A pack of molecular sieve dries the SF6 inside a high-voltage switch, and this part keeps the pack in its well while letting the gas reach it. The well is Ø60 mm and 28 mm deep, filled by the pack, with a level resin rim Ø72 round it and two M4 threaded inserts flush with the rim, 42 mm to either side of the centre. Live contacts work in the same gas, which carries traces of arc products, so nothing here may add bare metal; one goes into each of 600 switches a year.

The lid only holds down a light pack, so a flat sheet does. Acetal insulates, adds no metal near the live contacts, and cuts cleanly by laser, which needs no tool at 600 a year.

The sheet is 3 mm thick and follows the rim: a Ø72 disc with two ears of 8 mm radius round the screws, blended in with 7 mm radii so that the ears have no sharp root. The screw holes are 4.5 mm, to suit M4.

Gas passes through 18 holes of 5 mm, on circles of 11 and 22 mm radius. That opens about 350 mm² over the pack, and the webs between holes stay about 6 mm wide. The outermost hole ends 24.5 mm from the centre, inside the well's 30 mm, so none is blocked by the rim.

The part in build123d (millimetres):

```python
"""Desiccant lid."""

from build123d import *

WELL_D = 60
WELL_WALL = 6
LID_T, LID_SCREW_Y = 3, 42
LID_EAR_R, LID_BLEND = 8, 7
LID_HOLE_D, LID_HOLE_PITCH = 5, 11
CLEAR = {4: 4.5, 6: 6.6, 8: 9}


def lid_outline():
    with BuildSketch() as sketch:
        Circle(WELL_D / 2 + WELL_WALL)
        SlotCenterToCenter(2 * LID_SCREW_Y, 2 * LID_EAR_R, rotation=90)
        fillet([v for v in sketch.vertices() if WELL_D / 2 < abs(v.Y) < LID_SCREW_Y - 1], LID_BLEND)
    return sketch.sketch


with BuildPart() as part:
    extrude(lid_outline(), amount=LID_T)
    for k in (1, 2):
        with PolarLocations(k * LID_HOLE_PITCH, 6 * k):
            Hole(LID_HOLE_D / 2)
    with Locations((0, LID_SCREW_Y), (0, -LID_SCREW_Y)):
        Hole(CLEAR[4] / 2)

result = part.part
```
